- Keeps metal dust and brush bristles off a gantry's drive pinion, and oils its teeth. 160 a year.
- Datum: x inward from the drive's side plate, y along travel from the pinion's axis, positive to the right as one looks inward, z up from the top of the carrying plate.
- Pinion: 44 mm over its teeth, x 11 to 27, axis z -8, up to 637 rpm. Its 16 mm shaft comes from the side plate.
- Rack: x 7 to 27, tips at z -26, on a ledge at z -46.
- Bristles hang at x 5.7 to 6.9.
- The carrying plate is 15 thick and has a notch 62 wide, 42 deep from x = 0, corner radius 4; M4 threads at x 52, y -22 and 2. A slot 13 wide runs inboard from the notch at y 18, for the oil tube and its fitting.
- Felt pad 10 x 13 x 8 mm, 13 along the teeth, pressed 0.5 mm into them. Oil arrives from inboard at y 18, z -8, through an M6 fitting in an 8 mm brass insert.
- Room: y ±35, x up to 63, z up to 51.
- It goes on after the pinion.

Oil has to enter low on the inboard side and reach a felt above the pinion. The way is a 3.5 mm riser inside the wall, closed at the top, with a 3 mm branch to the felt. Drilling it would leave holes to plug; sintered PA12 builds it in one piece, and 160 a year would not repay a mould.

The pocket clears the tips of the teeth by 2 mm. It is open below, so the guard drops over a fitted pinion. On the bristles' side a 2 mm cheek with a 19 mm slot for the shaft keeps them out of the teeth. It stands only 0.5 mm from the pinion's end; sintering can take 0.3 mm of that and the play in the screw holes 0.25 mm, so the guard is pushed towards the side plate while its screws are tightened.

Inboard, a 13 mm wall goes down through the notch to 3 mm above the ledge and screens the rack where it meets the pinion. It stands 1.5 mm from the rack and also holds the riser and the insert. At 61 mm wide the guard has 0.5 mm a side in the notch.

The felt's pocket is 0.2 mm undersize and grips it, at 45 degrees above the axis. A 4 mm foot takes the two M4 screws.

The model, in FreeCAD:

```python
"""Pinion guard. Stands on the carrying plate at z = 0 and closes the mesh; x = 0 is the side plate. Here x points outward, so the brief's x values are negative."""

import FreeCAD as App
import Part
from FreeCAD import Vector

BASE_W = 2100
SIDE_X = BASE_W / 2
BOX_SHAFT = 16
BOX_OUT = 37
MODULE = 2
TEETH = 20
PINION_W = 16
RACK_W = 20
RACK_BACK = 18
PITCH_R = MODULE * TEETH / 2
CLEAR = {3: 3.4, 4: 4.5, 5: 5.5, 6: 6.6, 8: 9, 10: 11}
DRIVE_Z = 680
Y_RACK_X = 1036
LEDGE_TOP = DRIVE_Z - PITCH_R - RACK_BACK
TONGUE_TOP = 688
SIDE_PLATE_X = SIDE_X + 3
SIDE_PLATE_T = 10
PINION_NOTCH, GUARD_T, GUARD_SCREWS = (42, 62), 4, [(-52, -22), (-52, 2)]  # from the side plate
INSERT_D = 8
FELT, FELT_R, FELT_GRIP, FELT_ANGLE = (10, 13, 8), PITCH_R + MODULE - 0.5, 0.2, 45  # an oiled felt in each guard presses on the pinion's teeth, which carry the oil to the rack
OIL_DRIP_Y = 18
OIL_Z = TONGUE_TOP - 8
UP = Vector(0, 0, 1)
DOWN = Vector(0, 0, -1)
RIGHT = Vector(1, 0, 0)


def about(size, middle=0):
    return middle - size / 2, middle + size / 2


def slab(xs, ys, zs):
    return Part.makeBox(xs[1] - xs[0], ys[1] - ys[0], zs[1] - zs[0], Vector(xs[0], ys[0], zs[0]))


def drill(point, d, depth, way=DOWN):
    return Part.makeCylinder(d / 2, depth, point, way)


def arch(r, length):
    """A round-topped opening about the pinion's axis, open at the bottom, from the face along x."""
    right, left = Vector(face, r, axis), Vector(face, -r, axis)
    top = Part.Arc(right, Vector(face, 0, axis + r), left).toShape()
    legs = Part.makePolygon([left, Vector(face, -r, rack), Vector(face, r, rack), right])
    return Part.Face(Part.Wire([top] + legs.Edges)).extrude(RIGHT * length)


Y_FELT = (
    App.Placement(Vector(SIDE_PLATE_T - BOX_OUT + PINION_W / 2, 0, DRIVE_Z - TONGUE_TOP), App.Rotation(RIGHT, -FELT_ANGLE))
    * App.Placement(Vector(0, 0, FELT_R), App.Rotation(UP, 90))
)


def felt_pocket():
    pocket = slab(about(FELT[0] - FELT_GRIP), about(FELT[1] - FELT_GRIP), (0, FELT[2]))
    return pocket.transformed(Y_FELT.toMatrix())


back, wide, room = 0.5 - PINION_NOTCH[0], PINION_NOTCH[1] - 1, PITCH_R + MODULE + 2
face, rack, axis = Y_RACK_X - RACK_W / 2 - SIDE_PLATE_X - 1.5, DRIVE_Z - PITCH_R + MODULE - TONGUE_TOP, DRIVE_Z - TONGUE_TOP

part = slab((back, face + RACK_W), about(wide), (rack + 2, axis + PITCH_R + 8))
part = part.fuse(slab((back, face), about(wide), (LEDGE_TOP - TONGUE_TOP + 3, 0))).removeSplitter()
corners = [e for e in part.Edges if e.BoundBox.XMax < back + 0.01 and e.BoundBox.ZLength > 1]
part = part.makeFillet(4, corners)
part = part.fuse(slab((GUARD_SCREWS[0][0] - 7, back + 4), about(wide), (0, GUARD_T))).removeSplitter()

port, riser, feed = Vector(back, OIL_DRIP_Y, OIL_Z - TONGUE_TOP), face - 3.5, Y_FELT.multVec(Vector(0, 0, FELT[2] / 2))
cuts = [
    arch(room, PINION_W + 2),
    arch((BOX_SHAFT + 3) / 2, RACK_W),  # leaves a cheek that keeps the brush off the teeth
    felt_pocket(),
    drill(port, INSERT_D, riser - back, RIGHT),  # the oil rises in the wall and enters the felt's side
    drill(Vector(riser, port.y, port.z - 2), 3.5, feed.z - port.z + 4, UP),
    drill(Vector(riser, port.y, feed.z), 3, feed.x - riser, RIGHT),
]
cuts += [drill(Vector(x, y, GUARD_T), CLEAR[4], GUARD_T) for x, y in GUARD_SCREWS]
for tool in cuts:
    part = part.cut(tool)

result = part.removeSplitter()
Part.show(result)
```
